This plate carries a coil winder's wire feed along the machine on a slider. Twelve a year. Datum: slider's middle, x along travel, y to rear.

- Slider below, 160 x 128 mm: M6 threads at x ±49, y ±58.
- Wire guide: 12 mm rods pass at x −40, y −288 and −256; clamp below, M5 at y −272 and −237.
- Microscope post: M8 at (−75.5, −338.6).
- Mandrel support: M4 at x −20, y −350 and −334.
- Stiffening bar below: six M6 at x −75, every 40 mm from y −280.5.
- Wire tensioner's legs: M5 at x −21, y −61, −43 and 40.
- Spool stand: M6 at x −61.5, y 164 and 200.
- Drag chain's end: M4 at x 47, y 82 and 138.
- Switch flag below: M4 at x ±9, y 84.
- Circuit board: M3 at x 16 and 64, y ±36.
- Cable pegs: M5 at (19, −51), (64, −52) and (39, 52), and in the rear edge at x −50.

The front items weigh 35 N. Right of x −10, forward of y −200, the tailstock needs room. If the two run together, its rubber buffer must meet the plate's edge at x −10, y −342, 8 mm before the mandrel support would reach the chuck.

The plate is wide over the slider, 175 mm, and narrows to a tongue 85 mm wide that reaches forward to y −363. The tongue stops at x −10, which leaves the tailstock its room.

It is milled from 12 mm 6061 tooling plate. Alone, the tongue would sag about 0.3 mm under 35 N at 275 mm from the slider, so it relies on the bar below, held by six M6 screws.

The screws for slider, bar and rod clamp are countersunk from above, which keeps the top clear. Those for the tensioner's legs are countersunk from below, because the foremost one lies where the plate rests on the slider. The guide's rods pass through 13 mm holes and touch nothing.

Smaller threads take a circuit board, a drag chain's end and cable pegs. Corners are rounded to 10 mm because hands work around them.

The part in OpenSCAD (millimetres):

```openscad
// Carriage plate.

$fn = 96;
eps = 0.01;

PITCH = [[3, 0.5], [4, 0.7], [5, 0.8], [6, 1], [8, 1.25], [12, 1.75]];  // ISO coarse threads
CLEAR = [[3, 3.4], [4, 4.5], [5, 5.5], [6, 6.6], [8, 9]];  // ISO 273 clearance holes

// The four corners of a pattern a by b.
function grid(a, b) = [for (i = [-1, 1], j = [-1, 1]) [i * a / 2, j * b / 2]];

// Holes at a pitch, centred on a length that starts at 0.
function row(length, pitch) =
    let (count = floor((length - 10) / pitch) + 1)
    [for (k = [0 : count - 1]) (length - (count - 1) * pitch) / 2 + k * pitch];

function span(size) = [-size / 2, size / 2];

AXIS_Y = 90;
CARRIAGE_CHAIN = [44, 20, 50, 28, 648];
CARRIAGE_CHAIN_X = [1305, 1365, 455];
CHAIN_EAR = 12;
MODULE_Y = 538;
SLIDER_X = 420;
EAR_SCREWS = grid(98, 116);
CARRIAGE_T = 12;
CARRIAGE_LEFT = 325;
CARRIAGE_REAR = 754;
CARRIAGE_OUTLINE = [[CARRIAGE_LEFT, 175], [410, 175], [410, 462], [500, 462], [500, CARRIAGE_REAR], [CARRIAGE_LEFT, CARRIAGE_REAR]];
BEAM = [40, 225, 30];  // stiffens the plate from the slider to the wire guide
BEAM_Y = 245;
BEAM_PITCH = 40;
FLAG_Y = 622;
FLAG_SCREWS = 18;
WIRE_X = 380;
GUIDE_RODS = [250, 282];
ROD_D = 12;
ROD_CLAMP_SCREWS = [266, 301];
STEADY_X = 396;
STEADY_T = 8;
STEADY_BOLTS = [for (y = [188, 204]) [STEADY_X + STEADY_T / 2, y]];
ROLLER_W = 10;
TENSIONER_X = 405;
TENSIONER_T = 8;
LEG_T = 12;
LEGS = [[486, 32, [-9, 9]], [578, 12, [0]]];  // wide, slim
ROLLER_X = TENSIONER_X + TENSIONER_T + ROLLER_W / 2;
UPRIGHT_T = 12;
UPRIGHT_Y = 720;
UPRIGHT_FOOT = [30, 60];
FOOT_SCREWS = [-18, 18];
SPOOL_L = 125;
SPOOL_SEAT = 24;
UPRIGHT_X = ROLLER_X - SPOOL_L / 2 - SPOOL_SEAT;  // the spool's middle is in line with the eyelet and the rollers
LENS_REACH = 115;
LENS_SWING = 18;
CAMERA_POST = [WIRE_X - LENS_REACH * sin(LENS_SWING), AXIS_Y + LENS_REACH * cos(LENS_SWING)];
BOARD_SCREWS = grid(48, 72);
BOARD_AT = [460, 538];
BOARD_PEGS = [[-21, -51], [24, -52], [-1, 52]];

// Where the two screws of a drag chain's end link stand.
function chain_ears(chain, x) = [for (y = span(chain[0] + CHAIN_EAR)) [x + CHAIN_EAR, chain[4] + y]];

CARRIAGE_BOLTS = [for (p = EAR_SCREWS) [SLIDER_X, MODULE_Y] + p];
FLAG_BOLTS = [for (x = span(FLAG_SCREWS)) [SLIDER_X + x, FLAG_Y]];
CLAMP_BOLTS = [for (y = ROD_CLAMP_SCREWS) [WIRE_X, y]];
LEG_BOLTS = [for (leg = LEGS, dy = leg[2]) [TENSIONER_X - LEG_T / 2, leg[0] + dy]];
FOOT_BOLTS = [for (y = FOOT_SCREWS) [UPRIGHT_X + UPRIGHT_T + UPRIGHT_FOOT[0] / 2, UPRIGHT_Y + y]];
BOARD_BOLTS = [for (p = BOARD_SCREWS) BOARD_AT + p];
TIE_PEGS = [for (p = BOARD_PEGS) BOARD_AT + p];
BEAM_BOLTS = [for (y = row(BEAM[1], BEAM_PITCH)) [CARRIAGE_LEFT + BEAM[0] / 2, BEAM_Y + y]];
CARRIAGE_PEG = [370, CARRIAGE_REAR];

// Holes through the plate.
module drilled(points, d) {
    for (p = points)
        translate([p[0], p[1], -eps])
            cylinder(h = CARRIAGE_T + 2 * eps, d = d);
}

// A 45 degree countersink that opens upwards at z = 0.
module flared(small, large) {
    depth = (large - small) / 2;
    translate([0, 0, -depth])
        cylinder(h = depth + eps, r1 = small / 2, r2 = large / 2 + eps);
}

// For ISO 10642 screws, with the heads in the top or the bottom face.
module countersunk(points, m, top = true) {
    clear = lookup(m, CLEAR);
    drilled(points, clear);
    for (p = points)
        translate([p[0], p[1], top ? CARRIAGE_T : 0])
            mirror([0, 0, top ? 0 : 1])
                flared(clear, 2.24 * m);
}

// A blind thread down from z = 0, drilled three pitches deeper.
module tapped(m, depth) {
    pitch = lookup(m, PITCH);
    deep = depth + 3 * pitch;
    translate([0, 0, -deep])
        cylinder(h = deep + eps, d = round((m - pitch + 0.01) * 10) / 10);
    translate([0, 0, -depth])
        cylinder(h = depth + eps, d = m);
}

// A closed outline with rounded corners.
module outline(points, radius) {
    offset(r = radius) offset(delta = -radius)
        offset(r = -radius) offset(delta = radius)
            polygon(points);
}

module carriage_plate() {
    translate([-SLIDER_X, -MODULE_Y, 0])
        difference() {
            linear_extrude(CARRIAGE_T)
                outline(CARRIAGE_OUTLINE, 10);

            countersunk(concat(CARRIAGE_BOLTS, BEAM_BOLTS), 6);
            countersunk(CLAMP_BOLTS, 5);
            countersunk(FLAG_BOLTS, 4);

            drilled([CAMERA_POST], lookup(8, CLEAR));
            drilled(FOOT_BOLTS, lookup(6, CLEAR));
            drilled([for (y = GUIDE_RODS) [WIRE_X, y]], ROD_D + 1);
            drilled(chain_ears(CARRIAGE_CHAIN, CARRIAGE_CHAIN_X[2]), 4);
            drilled(BOARD_BOLTS, 3);
            drilled(TIE_PEGS, 5);

            countersunk(LEG_BOLTS, 5, top = false);
            countersunk(STEADY_BOLTS, 4, top = false);

            translate([CARRIAGE_PEG[0], CARRIAGE_PEG[1], CARRIAGE_T / 2])
                rotate([-90, 0, 0])
                    tapped(5, 10);
        }
}

carriage_plate();
```
